This cover closes the outer side of a wheel bearing's housing, where no shaft comes out. It keeps the grease in, and limits how far the bearing can move sideways.

- Housing bore 110 mm; its face lies 25 mm from the bearing's outer ring.
- Six M8 screws on a 130 mm circle, the first at 30 degrees.
- In some housings the bearing must float 2.2 mm. In others a loose ring, 98 mm inside and 2 mm thick, takes up that gap.
- The shaft's end, with a circlip reaching 36 mm from the axis, stands 7 mm out of the bearing and turns.
- Side thrust on the cover: up to 5.2 kN.
- The housing's round face has a radius of about 75 mm.
- 600 a year; dust and knocks.

The cover is a shallow cup whose rim reaches into the housing and stops the bearing. At 600 a year a sand casting in ductile iron comes close to that shape. Only the outside is then turned and the holes drilled.

The spigot is 109.9 mm across, for an easy fit in the bore, and 22.8 mm long. From a depth of 25 mm that leaves the 2.2 mm of float.

Its wall is 6 mm at the mouth, so it touches only the bearing's outer ring, or the loose ring of the same inside diameter. The hollow stays as cast and widens toward the mouth to leave the sand. It clears the turning shaft end and holds grease.

The flange is 148 mm across and 8 mm thick. Six 9 mm holes take the screws, and 5.2 kN of thrust is under 0.9 kN for each.

The model, in CadQuery:

```python
"""Blind cover."""

import math
import cadquery as cq

ROLLER = (60, 110, 28)  # 22212
HOUSING_W = 78
COVER_R, COVER_T, COVER_PCD, COVER_SCREWS = 74, 8, 130, 6
BEARING_FLOAT = 2.2
SPIGOT_R, SPIGOT_L, SPIGOT_IN_R = ROLLER[1] / 2 - 0.05, (HOUSING_W - ROLLER[2]) / 2 - BEARING_FLOAT, 49
CLEAR = {3: 3.4, 4: 4.5, 5: 5.5, 6: 6.6, 8: 9, 10: 11, 12: 13.5, 16: 18}


def circle_of(diameter, count, start=0):
    return [(diameter / 2 * math.cos(math.radians(start + k * 360 / count)), diameter / 2 * math.sin(math.radians(start + k * 360 / count))) for k in range(count)]


def half_section(points):
    """The section of a round piece, from (radius, z) points."""
    return cq.Workplane("XZ").polyline(points).close()


COVER_HOLES = circle_of(COVER_PCD, COVER_SCREWS, 30)
COVER_OUTSIDE = [(SPIGOT_R - 1, -SPIGOT_L), (SPIGOT_R, 1 - SPIGOT_L), (SPIGOT_R, 0), (COVER_R, 0), (COVER_R, COVER_T - 1), (COVER_R - 1, COVER_T)]
BLIND_INSIDE = [(SPIGOT_IN_R, -SPIGOT_L), (SPIGOT_IN_R - 1, -5), (SPIGOT_IN_R - 4, -2)]  # as cast
inside = BLIND_INSIDE + [(0, BLIND_INSIDE[-1][1]), (0, COVER_T)]

lid = (
    half_section(COVER_OUTSIDE + inside[::-1])
    .revolve(360, (0, 0), (0, 1))
    .faces(">Z")
    .workplane(origin=(0, 0, 0))
    .pushPoints(COVER_HOLES)
    .hole(CLEAR[8])
)

result = lid
```
